At each knuckle of an air-driven glove, a holder stands on two layers of fabric and takes an actuator's thrust. This part lies under the fabric and anchors the holder.

- The holder is nylon. Two studs reach down through the fabric, 11 mm apart along the finger. Below the fabric each has an oval shank, 5 × 2 mm with the long side across the finger, 1.65 mm long under a 6 × 3 mm shoulder.
- Thrust: 20 N along the finger, 13.8 mm above the part's top face.
- The fabric is 15 mm wide here, with 25 mm of free length.
- A thin pad is stuck to the underside, and the back of the hand lies against it. Nothing may stand out below.
- Fixed once, never opened.
- 100,000 a year.

The thrust tries to tip the holder: 20 N × 13.8 mm over an 11 mm stud pitch pulls on one stud with 25 N. The plate spreads that pull over the fabric, so I use most of the room, 14 × 21 mm with 4 mm corners.

It is PA6, like the studs, and injection moulded. Both slots and countersinks face the mould's opening direction, so it needs no slides.

Each slot is 5.2 × 2.2 mm, just over the shank and smaller than the shoulder, so the shoulder sets how far the fabric is squeezed. The shank's spare 0.55 mm is melted into a countersink, 0.7 mm deep and 6.6 × 3.6 mm wide, and ends flush with the underside. A screw or rivet head would stand out toward the hand.

The plate is 1.1 mm thick, which leaves 0.4 mm of slot above the countersink. The lower edge is chamfered by 0.3 mm where the hand lies.

CAD program (FreeCAD, mm):

```python
"""Root plate."""

import FreeCAD as App
import Part
from FreeCAD import Vector

HOLDER_STUDS = (5.5, -5.5)  # it takes the thrust's moment on two studs
SHANK = (5, 2)
SHANK_PLAY = 0.2
STAKE_SINK = 0.8
FOOT_T = 1.1
FEET = {"retainer": (12, 7, 3), "plate": (19, 16, 5), "root": (14, 21, 4), "keeper": (24, 10, 3)}  # width, length, corner


def bottom_edges(shape):
    return [e for e in shape.Edges if e.CenterOfMass.z < -FOOT_T + 0.001]


def slot(length, width, spot):
    """A slot's cutter through the plate, long in x."""
    r = width / 2
    x = length / 2 - r
    wire = Part.Wire([
        Part.LineSegment(Vector(-x, -r, 0), Vector(x, -r, 0)).toShape(),
        Part.Arc(Vector(x, -r, 0), Vector(x + r, 0, 0), Vector(x, r, 0)).toShape(),
        Part.LineSegment(Vector(x, r, 0), Vector(-x, r, 0)).toShape(),
        Part.Arc(Vector(-x, r, 0), Vector(-x - r, 0, 0), Vector(-x, -r, 0)).toShape(),
    ])
    wire.translate(spot + Vector(0, 0, -FOOT_T - 1))
    return Part.Face(wire).extrude(Vector(0, 0, FOOT_T + 2))


def foot_blank(kind):
    width, length, corner = FEET[kind]
    plate = Part.makeBox(width, length, FOOT_T, Vector(-width / 2, -length / 2, -FOOT_T))
    plate = plate.makeFillet(corner, [e for e in plate.Edges if e.BoundBox.ZLength > FOOT_T / 2])
    return plate.makeChamfer(0.3, bottom_edges(plate))


kind = "root"
spots = [Vector(0, y, 0) for y in HOLDER_STUDS]

piece = foot_blank(kind)
for spot in spots:
    piece = piece.cut(slot(*(size + SHANK_PLAY for size in SHANK), spot))

# The cones of the staked heads, from the plate's underside
rims = [
    e for e in bottom_edges(piece)
    if any((e.CenterOfMass - spot - Vector(0, 0, -FOOT_T)).Length < SHANK[0] / 2 + SHANK_PLAY for spot in spots)
]
piece = piece.makeChamfer(STAKE_SINK - SHANK_PLAY / 2, rims)

result = piece
Part.show(result)
```
